A small gear motor hangs on a sheet bracket above a cast base, and two posts carry each bracket. They set the distance between the motor's pinion and its gear, so sideways accuracy matters most.

Measured up from the instrument's underside: the casting has a reamed 4 mm hole from 20 to 26, with a flat boss round it at 26. The bracket is 1.5 mm thick, lies at 48, and has a reamed 4.5 mm hole over the same axis. An M3 × 6 button-head screw clamps it from above.

The motor pushes each post sideways with up to 12 N at the bracket. Between 28 and 42, a turning pinion passes 5.2 mm from the post's axis. The space is dry. An instrument has two brackets, which makes 12,000 posts a year.

Both ends must fit closely and run true to each other. I turn the post from free-cutting brass: the top pilot and its thread first, then the lower spigot in a collet on the body.

The spigot is 4.03 mm for a press fit and ends at 20.5, short of the hole's end. Shoulders at 26 and 48 set the bracket's height. The pilot is 4.47 mm in a 4.5 mm hole and ends at 49.3, which is 0.2 below the bracket's top, so the screw clamps the sheet and not the post.

The 7 mm body clears the pinion by 1.7 mm. As a 22 mm cantilever under 12 N it bends 12 × 22³ / (3 × 97,000 × 118) = 0.004 mm, too little to disturb the gears. At the spigot, 264 N mm gives 41 MPa, low for brass.

The M3 hole is 8 mm deep; the screw reaches 6 mm below the bracket's top.

The part in CadQuery (millimetres):

```python
"""Bracket post."""

import cadquery as cq

PLATE_Z = 20
BRACKET_Z = 48
POST_D, POST_Z, POST_SPIGOT, POST_PILOT = 7, 26, 4, 4.5  # reamed holes take both ends of the posts and the gearbox's boss, and so set the gears' centres


def drilled(z, d, depth, point=0.3):
    """A drilled hole with its point."""
    return (
        cq.Workplane("XZ", origin=(0, 0, z))
        .polyline([(0, 0.01), (d / 2, 0.01), (d / 2, -depth), (0, -depth - point * d)])
        .close()
        .revolve(360, (0, 0, 0), (0, 1, 0))
    )


def turned(outside):
    """A lathe piece from its outer contour, (diameter, z) each, z rising."""
    points = [(d / 2, z) for d, z in outside]
    return (
        cq.Workplane("XZ")
        .polyline([(0, outside[0][1]), *points, (0, outside[-1][1])])
        .close()
        .revolve(360, (0, 0, 0), (0, 1, 0))
    )


POST = [(POST_SPIGOT - 0.6, PLATE_Z + 0.5), (POST_SPIGOT + 0.03, PLATE_Z + 1), (POST_SPIGOT + 0.03, POST_Z), (POST_D, POST_Z), (POST_D, BRACKET_Z), (POST_PILOT - 0.03, BRACKET_Z), (POST_PILOT - 0.03, BRACKET_Z + 1),
        (POST_PILOT - 0.5, BRACKET_Z + 1.3)]
POST_TAP = 8

post = turned(POST).cut(drilled(POST[-1][1], 3, POST_TAP))

result = post
```
